One gear design must serve at two places in each of a robot car's four drives, 24,000 a year, each time slowing the motion 2.5 times between greased neighbours. At both places it idles on 2 mm steel with 5.2 mm between the thrust faces, and its partners' axis is 12.25 mm away. Measured from its foot, the driving pinion (14 teeth, module 0.5, 20 degrees, shifted by +0.2) can be met up to 1.85 mm, and the driven wheel (35 teeth, shifted by -0.2) lies between 2.15 and 4.8 mm; at the slower place a jammed car puts 18 N on that wheel's teeth and 8 N on the driving pinion's, and a post leaves 9.4 mm of radius.

The axis distance and the ratio call for 35 teeth below and 14 above: 0.5 × (14 + 35) / 2 = 12.25 mm. I mould both in one piece of acetal, with all teeth in the same mould plate.

The wheel is 1.5 mm wide. At 8 N its roots see about 8.1 / (1.5 × 0.5 × 0.3) = 36 MPa. The pinion takes 18 N over 2.6 mm, which is about 47 MPa. Acetal stands 60 to 65 MPa. The wheel's tips reach 9.2 mm, just inside the post. The pinion runs from 1.7 mm to the top at 4.95 mm, so it covers the driven wheel at either place.

The pinion is shifted outward and the wheel inward by 0.2 module, which strengthens the small gear's roots. The bore is 2.1 mm, for 0.1 mm of play on the steel. A 0.2 mm collar at the foot keeps the wheel's face off its neighbour.

The model, in FreeCAD:

```python
"""Compound gear."""

import FreeCAD as App
import Part
from FreeCAD import Vector
from math import acos, cos, degrees, pi, radians, sin, tan

LEAD_IN = 0.3  # chamfer on the bore, at the foot
PIN_D = 2
GEAR_PLAY = 0.1
MODULE, PRESSURE, BACKLASH = 0.5, 20, 0.1
PINION_TEETH = 14
WHEEL_TEETH = 35
SHIFT = 0.2
ADDENDUM, DEDENDUM, ROOT_H = 1.1, 1.3, 0.6  # in modules: long teeth with round roots; contact ratio 1.67, and 1.3 with all play taken up
GEAR_HUB_D, THRUST = 4.2, 0.2  # the thrust collars keep the gears' faces apart
GEAR_FACE, COMPOUND_L = 1.5, 4.95


def polar(r, angle):
    return Vector(r * cos(radians(angle)), r * sin(radians(angle)), 0)


def rim_at(shape, z, d):
    """The round edges of that diameter at that height."""
    return [e for e in shape.Edges if isinstance(e.Curve, Part.Circle) and abs(e.Curve.Center.z - z) < 1e-3 and abs(2 * e.Curve.Radius - d) < 1e-3]


def flank(teeth, shift, r):
    """Half the angle, in degrees, that an involute tooth takes up at radius r."""
    pressure = radians(PRESSURE)
    roll = acos(min(MODULE * teeth / 2 * cos(pressure) / r, 1))
    thickness = pi / 2 + 2 * shift * tan(pressure) - BACKLASH / 2 / MODULE
    return degrees(thickness / teeth + tan(pressure) - pressure - tan(roll) + roll)


def spur(teeth, shift, addendum=ADDENDUM):
    """The outline of a spur gear with fully rounded roots, with a tooth on +x."""
    pitch = MODULE * teeth / 2
    root, tip = pitch - MODULE * (DEDENDUM - shift), pitch + MODULE * (addendum + shift)
    start = max(pitch * cos(radians(PRESSURE)), root + MODULE * ROOT_H)
    radii, step = (start, (start + tip) / 2, tip), 360 / teeth
    foot = flank(teeth, shift, start)
    edges = []
    for k in range(teeth):
        at = k * step
        rising, falling = [[polar(r, at + side * flank(teeth, shift, r)) for r in radii] for side in (-1, 1)]
        edges += [
            Part.Arc(*rising).toShape(),
            Part.LineSegment(rising[-1], falling[-1]).toShape(),
            Part.Arc(*reversed(falling)).toShape(),
            Part.Arc(polar(start, at + foot), polar(root, at + step / 2), polar(start, at + step - foot)).toShape(),
        ]
    return Part.Face(Part.Wire(edges))


hub = Part.makeCylinder(GEAR_HUB_D / 2, THRUST)
wheel = spur(WHEEL_TEETH, -SHIFT).extrude(Vector(0, 0, GEAR_FACE))
wheel.translate(Vector(0, 0, THRUST))
pinion = spur(PINION_TEETH, SHIFT).extrude(Vector(0, 0, COMPOUND_L - THRUST - GEAR_FACE))
pinion.translate(Vector(0, 0, THRUST + GEAR_FACE))

gear = hub.fuse(wheel).fuse(pinion).removeSplitter()
gear = gear.cut(Part.makeCylinder((PIN_D + GEAR_PLAY) / 2, COMPOUND_L + 2, Vector(0, 0, -1))).removeSplitter()
gear = gear.makeChamfer(LEAD_IN, rim_at(gear, 0, PIN_D + GEAR_PLAY))

result = gear
Part.show(result)
```
